We need the punch for 7 mm round holes in a hand-operated turret press. It cuts 1.5 mm mild steel sheet, with a shear strength of 350 MPa. Pulling it out may take a fifth of the cutting force.

All heights are from the die's top face. The die's hole is 7.3 mm, with a cutting land 1.5 mm deep that the slug must pass. The sheet opening ends at 11 mm, where a stripper begins: its bore is 8 mm for the first 3 mm, then widens at 45°. The carrier's flat lower face, 33 mm across, is at 28.4 mm at the bottom of the stroke and 44.9 mm at the top, when the punch must be clear of the opening. The carrier has a 16 mm bore, 24 mm deep, and a 6 mm cross hole 12 mm above that face. A second 6 mm cross hole, at right angles to the first and 10.5 mm above the face, is for a refitted punch, which has a 1.5 mm ring on its collar.

Holes are marked with a centre punch, and the operator must be able to find the mark. Users regrind the punch and refit it 1.5 mm lower. Plan for 200 a year.

Cutting takes π × 7 × 1.5 × 350 = 11.5 kN, or 11,500 / 38.5 = 300 MPa in the 7 mm point. Tool steel O1, turned, hardened and ground, bears that and can be reground.

The face lies 31 mm below the collar's top. At the bottom it is 2.6 mm inside the die, so the slug passes the land. At the top, even the centre point is 1.7 mm above the opening. That point stands 1.2 mm out of the face, with a 0.6 mm tip to find the mark.

The point is straight for 18.5 mm. Opening, stripper land and die entry use 16.6 mm, which leaves enough for refitting 1.5 mm lower. Above it, a 5 mm radius and a cone spread the force into a 25 mm collar.

The collar pushes against the carrier: the shank is 23 mm long in a 24 mm bore, so its end stays free. A relief below the ground shank lets the collar seat flat. The 6.2 mm cross hole gives the pin play, so it takes only the withdrawal pull.

The model, in build123d:

```python
"""Punch 7. Z points up; the origin lies on the cutting face, 2.6 mm below the die's top face at the bottom of the stroke."""

import math
from build123d import *

SLIP = 0.02  # play of a located fit, off the shaft
UNDERCUT_W, UNDERCUT, ROOT_R = 4, 0.6, 1  # wheel relief at a ground shoulder, and radius of a loaded one
SHANK_D = 16
PUNCH_L, SHANK_L, PUNCH_POINT, PUNCH_BLEND, PUNCH_COLLAR_D, PUNCH_COLLAR_T = 54, 23, 21, 5, 25, 3
CENTRE_POINT, CENTRE_LAND, SHEAR, RIDGE_W = 1.2, 0.6, 1, 4
PUNCH_PIN_D = 6
PUNCH_PIN_Z = 12
PUNCH_PIN_PLAY = 0.2
UP = (Align.CENTER, Align.CENTER, Align.MIN)
X = Vector(1, 0, 0)
Y = Vector(0, 1, 0)


def polar(r, angle):
    return Vector(r, 0).rotate(Axis.Z, angle)


def half_section(*points):
    """The outline (r, z) of a piece that is turned about Z; a third number rounds that corner."""
    with BuildSketch(Plane.XZ, mode=Mode.PRIVATE) as section:
        with BuildLine():
            Polyline(*[point[:2] for point in points], close=True)
        make_face()
        for r, z, radius in (point for point in points if len(point) == 3):
            fillet(near(section, (r, z)), radius)
    return section.sketch


def undercut(r, shoulder, way):
    """The relief (r, z) from a shoulder to the ground seat of radius r that lies that way."""
    return [(r - UNDERCUT, shoulder, ROOT_R / 2), (r - UNDERCUT, shoulder + way * (UNDERCUT_W - 1), ROOT_R / 2), (r, shoulder + way * UNDERCUT_W)]


def boss(at, along, d, length, mode=Mode.ADD):
    with Locations(Plane(at, z_dir=along)):
        Cylinder(d / 2, length, align=UP, mode=mode)


def drill(at, along, d, depth):
    boss(at, along, d, depth, Mode.SUBTRACT)


def near(sketch, *points):
    return [sketch.vertices().sort_by_distance(tuple(Vector(p)))[0] for p in points]


COLLAR_TOP = PUNCH_L - SHANK_L


def punch_face(d):
    """The cutting face (r, z), from the centre point that finds the mark on the sheet; the large punches stand lower by their shear."""
    z = -SHEAR if d >= SHANK_D else 0
    return [(0, z - CENTRE_POINT), (CENTRE_LAND / 2, z - CENTRE_POINT), (CENTRE_LAND / 2 + CENTRE_POINT, z), (d / 2, z)]


def shear_angle(d):
    return math.floor(math.degrees(math.atan(2 * SHEAR / (d - RIDGE_W))))


def punch_blank(d):
    shank, collar = (SHANK_D - SLIP) / 2, PUNCH_COLLAR_D / 2
    point = [(d / 2, PUNCH_POINT, PUNCH_BLEND), (collar, COLLAR_TOP - PUNCH_COLLAR_T)] if d != PUNCH_COLLAR_D else []
    with BuildPart() as blank:
        revolve(half_section(*punch_face(d), *point, (collar, COLLAR_TOP), *undercut(shank, COLLAR_TOP, 1),
                             (shank, PUNCH_L - 1), (shank - 1, PUNCH_L), (0, PUNCH_L)), Axis.Z)
    return blank.part


d = 7

with BuildPart() as tool:
    add(punch_blank(d))
    drill((0, -SHANK_D / 2, COLLAR_TOP + PUNCH_PIN_Z), Y, PUNCH_PIN_D + PUNCH_PIN_PLAY, SHANK_D)
    if d >= SHANK_D:
        with BuildSketch(Plane.XZ):  # two bevels rise from a ridge, so that a long edge cuts by degrees
            ridge, slope = Vector(RIDGE_W / 2, -SHEAR), polar(d, shear_angle(d))
            Polygon(ridge, ridge + X * slope.X - Y * SHEAR, ridge + slope, align=None)
            mirror(about=Plane.YZ)
        extrude(amount=d, both=True, mode=Mode.SUBTRACT)

result = tool.part
```
